A toy excavator's stick is a hollow arm in two halves that hides the rods working it, and this is the left half, needed 200,000 times a year for play in sand. From its pivot on the boom, with x rearwards, y up and z left of the joint, it turns on a 3 mm pin at (0, 0) and is driven by another at (0.8, 15), whose 310 N both halves share; fixed 3 mm pins at (6, 30.5) and (-10, 40.5) carry cylinder eyes 4.2 and 7.8 mm wide, a 5.4 mm shaft turns at (-45, -31), and a 2.5 mm bucket pin at (-52.5, -49.5). The boom's cheeks stand at z 6.2, rockers at z 6.25 and bucket ears at z 6.3, while inside a 1.2 mm strip moves on the joint plane and a rod sweeps up to z 4.1 between the driven pin and the shaft.

The neighbours leave 6.2 mm for a half that must also hold a rod up to z 4.1. I make it 6 mm deep with 4.3 mm inside.

Moulded ABS, parted on the joint, gives a closed box section once both halves are screwed together, with side walls of 1.3 mm. Three posts take the screws and stand 0.8 mm past the joint to register the other half.

The driven pin is the hard spot. Its boss comes to 0.75 mm from the joint, close to the strip, so the pin hardly bends. Half of 310 N on 3 mm by about 3.5 mm is 15 MPa. A web ties this boss to the pivot's.

Turning pins get 0.12 mm of play and fixed ones 0.02 mm. A slit lets the strip in behind the pivot. The tail narrows to ears from z 4.1, clear of the wider cylinder eye. Shallow panels, pipes and a weld bead decorate the outside. The two bolt heads that cap the cylinder pins reach z 8, past the cheeks' 6.2 mm, but they stay above the boom as the stick swings.

The model, in CadQuery:

```python
"""Stick left."""

import math
import cadquery as cq

DRAFT = 1
SHELL_DRAFT = 2
CORE_DRAFT = 0.6
LEAST_DRAFT = 0.5
PILOT = 1.85
POST, SPIGOT_STEP = 4.7, 0.8
LEAD_IN, SHUT_DRAFT = 0.4, 3
PIVOT_PIN = 3
PIVOT_SEAT = 3.02
KNURLED_PIN = 2.5
BOOM_HALF = 8
PANEL = 0.5
EAR = (4.1, 5.6)
BOLT_HEAD = 6.5
STICK_HALF, STICK_IN, STICK_WALL = 6, 4.3, 1.3
CROWD_PIN, CURL_BASE, ROCKER_PIVOT, BUCKET_PIVOT = (6, 30.5), (-10, 40.5), (-45, -31), (-52.5, -49.5)
STICK_SCREWS = [(-5.2, 30.4), (-14, -14), (-47.5, -42.5)]
ROCKER_SHAFT = 5.4
ROCKER_HUB = 2.85
ROD_EYE_WIDTH = 4.2
REACH_ARM = (15, 87)
ROD_GAP = 0.75
PIN_PLAY = 0.12


def polar(r, angle, about=(0, 0)):
    return about[0] + r * math.cos(math.radians(angle)), about[1] + r * math.sin(math.radians(angle))


def bearing(a, b):
    return math.degrees(math.atan2(b[1] - a[1], b[0] - a[0]))


def plus(a, b):
    return a[0] + b[0], a[1] + b[1]


REACH_PIN = polar(*REACH_ARM)
STICK = [(*BUCKET_PIVOT, 4.4), (-2.4, -6.6, 3.3), (0, 0, 4.4), (3.7, 12, 2), (-2.6, 33, 2), (-7, 33.3, 2), (-46.8, -12.4, -10), (*ROCKER_PIVOT, 8.5), (-55.9, -38.4, -4)]


def course(corners, z):
    """Straight lines at height z through corners (x, y) or (x, y, radius)."""
    points = [cq.Vector(*c[:2]) for c in corners]
    path = cq.Workplane("XY", origin=(0, 0, z))
    for k, (corner, p) in enumerate(zip(corners, points)):
        radius = corner[2] if len(corner) > 2 else 0
        start = p
        if radius:
            u, v = (points[k - 1] - p).normalized(), (points[(k + 1) % len(points)] - p).normalized()
            angle = u.getAngle(v) / 2
            run, rise = radius / math.tan(angle), radius / math.sin(angle) - radius
            start, middle, end = p + u * run, p + (u + v).normalized() * rise, p + v * run
        path = path.lineTo(start.x, start.y) if k else path.moveTo(start.x, start.y)
        if radius:
            path = path.threePointArc((middle.x, middle.y), (end.x, end.y))
    return path


def wrap(circles, z, grow=0):
    """The outline that a belt takes round circles (x, y, r), grown all round, at height z."""
    circles = [(x, y, r + grow) for x, y, r in circles]
    normals = [bearing(a, b) - math.degrees(math.acos((a[2] - b[2]) / math.dist(a[:2], b[:2]))) for a, b in zip(circles, circles[1:] + circles[:1])]
    path = cq.Workplane("XY", origin=(0, 0, z))
    for k, c in enumerate(circles):
        start, end = normals[k - 1], normals[k]
        sweep = (end - start) % 360 - 360 * (c[2] < 0)
        first = polar(c[2], start, c)
        path = path.lineTo(*first) if k else path.moveTo(*first)
        path = path.threePointArc(polar(c[2], start + sweep / 2, c), polar(c[2], start + sweep, c))
    return path.close()


def slot(a, b, width, z):
    return wrap([(*a, width / 2), (*b, width / 2)], z)


def ribbon(corners, width, z):
    return course(corners, z).offset2D(width / 2)


def disc(d, at, z0, z1, draft=0):
    """A round of diameter d at z0; it narrows toward z1 by the draft."""
    height = abs(z1 - z0)
    foot, way = cq.Vector(*at, z0), cq.Vector(0, 0, math.copysign(1, z1 - z0))
    if draft:
        tip = d / 2 - height * math.tan(math.radians(draft))
        return cq.Workplane(obj=cq.Solid.makeCone(d / 2, tip, height, foot, way))
    return cq.Workplane(obj=cq.Solid.makeCylinder(d / 2, height, foot, way))


def bore(d, at, mouth, floor, draft=0, grip=0):
    """A hole with a lead-in; with a grip, it is straight only so far from its floor."""
    hole = press_seat(d, mouth, floor, grip, at) if grip else disc(d, at, mouth, floor, draft)
    return hole.union(disc(d + 2 * LEAD_IN, at, mouth, mouth + math.copysign(LEAD_IN + 0.1, floor - mouth), 45))


def press_seat(d, mouth, floor, grip, at=(0, 0)):
    """A hole that is straight where it grips, and opens toward its mouth."""
    waist = floor + math.copysign(grip, mouth - floor)
    return disc(d, at, floor, waist).union(disc(d + 0.04, at, waist, mouth, -LEAST_DRAFT))


STICK_CLAMPS, STICK_WELD = [(-25.6, -14.5), (-24.4, -17.9), (-29, -19.3)], [(-47.6, -36.6), (-39.6, -42.4)]
STICK_TAIL = [(*CURL_BASE, 4.2), (-18.6, 31.5, -6), (-12, 21, 2), (1.5, 15, 2), (*CROWD_PIN, 4.7), (-12.5, 19, 25)]

FORK_HALF = ROD_EYE_WIDTH / 2 + 0.15

face = STICK_HALF - PANEL
half = wrap(STICK, 0, 0.1).extrude(STICK_HALF, taper=SHELL_DRAFT)
half = half.union(wrap(STICK_TAIL, EAR[0]).extrude(face - 0.1 - EAR[0], taper=DRAFT))
tail_root = wrap(STICK, EAR[0], 0.2).extrude(-EAR[0], taper=LEAST_DRAFT)
half = half.union(tail_root.intersect(wrap(STICK_TAIL, EAR[0]).extrude(-EAR[0], taper=LEAST_DRAFT)))
half = half.cut(wrap(STICK, 0, 0.1 - STICK_WALL).extrude(STICK_IN, taper=SHELL_DRAFT))
half = half.cut(cq.Workplane("XY").moveTo(3.5, 7.5).rect(13, 27).extrude(ROD_GAP, taper=SHUT_DRAFT))  # slit for the strip
behind_nose = (
    cq.Workplane("XY", origin=(0, 0, face))
    .polyline([(-58, -27), (-34, -48), (-4, -9), (-7, 1), (-3, 6), (12, 4), (12, 40), (-30, 40)])
    .close()
    .extrude(PANEL)
)
half = half.cut(wrap(STICK, face, -1.4).extrude(PANEL).intersect(behind_nose))
doubler = [(-7.2, 32.6, 0.8), (-2.8, 32.4, 0.8), (3.4, 12, 1), (3, 6), (-4, 7.5), (-8.6, 1), (-8, -3), (-14.5, -18, 4), (-26.5, -13.5, 7), (-23.6, 3.6)]
half = half.union(course(doubler, face).close().extrude(0.25))
for corners in (
    [(-7.5, -2), (-14.5, -19, 6), (-22.5, -17.4, 6), (-27.8, -12.4, 2), (-41, -36.5)],
    [(-6.3, -4.5), (-13, -20.4, 7), (-21.8, -20.2, 6), (-27, -16, 1.5), (-29, -19.3)],
):
    half = half.union(ribbon(corners, 1.1, face).extrude(PANEL - 0.05))
for a, b in (((-26, -2.5), (-14, -18.2)), ((-43, -36.6), (-40, -38.8))):
    half = half.union(slot(a, b, 1.1, face).extrude(PANEL))
for at in STICK_CLAMPS:
    half = half.union(disc(1.9, at, face, STICK_HALF + 0.1))
half = half.union(slot(*STICK_WELD, 1.1, face).extrude(PANEL + 0.15))
for at, angle in ((CROWD_PIN, 0), (CURL_BASE, 55)):
    half = half.union(
        cq.Workplane("XY", origin=(*at, face - 0.1))
        .transformed(rotate=(0, 0, angle))
        .polygon(6, 2 * BOLT_HEAD / math.sqrt(3))
        .extrude(BOOM_HALF - face + 0.1, taper=DRAFT)
    )
half = half.union(disc(5.6, CROWD_PIN, EAR[0], FORK_HALF, DRAFT))
half = half.cut(bore(PIVOT_SEAT, CROWD_PIN, FORK_HALF, 6.1))
half = half.cut(bore(PIVOT_SEAT, CURL_BASE, EAR[0], 6.1))

# Bosses of the pivots and of the driven pin
for at in ((0, 0), REACH_PIN):
    half = half.union(disc(6.4, at, STICK_IN, ROD_GAP, LEAST_DRAFT))
half = half.union(slot((-2, 0), plus(REACH_PIN, (-2, 0)), 1.2, STICK_IN).extrude(ROD_GAP - STICK_IN, taper=LEAST_DRAFT))
half = half.union(disc(ROCKER_SHAFT + 3, ROCKER_PIVOT, STICK_IN, ROCKER_HUB + 0.15, DRAFT))
half = half.union(disc(6.8, BUCKET_PIVOT, STICK_IN, STICK_IN - 2.5, DRAFT))
half = half.cut(bore(PIVOT_SEAT, REACH_PIN, ROD_GAP, 5.05, grip=3))
half = half.cut(bore(ROCKER_SHAFT + PIN_PLAY, ROCKER_PIVOT, ROCKER_HUB + 0.15, STICK_HALF, LEAST_DRAFT))
half = half.cut(bore(PIVOT_PIN + PIN_PLAY, (0, 0), STICK_HALF, ROD_GAP, grip=3))
half = half.cut(bore(KNURLED_PIN + PIN_PLAY, BUCKET_PIVOT, STICK_HALF, 0))

# Posts with pilot holes, from their tips to the wall that carries them
for at in STICK_SCREWS:
    half = half.union(disc(POST, at, -SPIGOT_STEP, STICK_IN + 0.2, -CORE_DRAFT))
for at in STICK_SCREWS:
    half = half.cut(disc(PILOT, at, -SPIGOT_STEP, 5.2 - SPIGOT_STEP, LEAST_DRAFT))

result = half
```
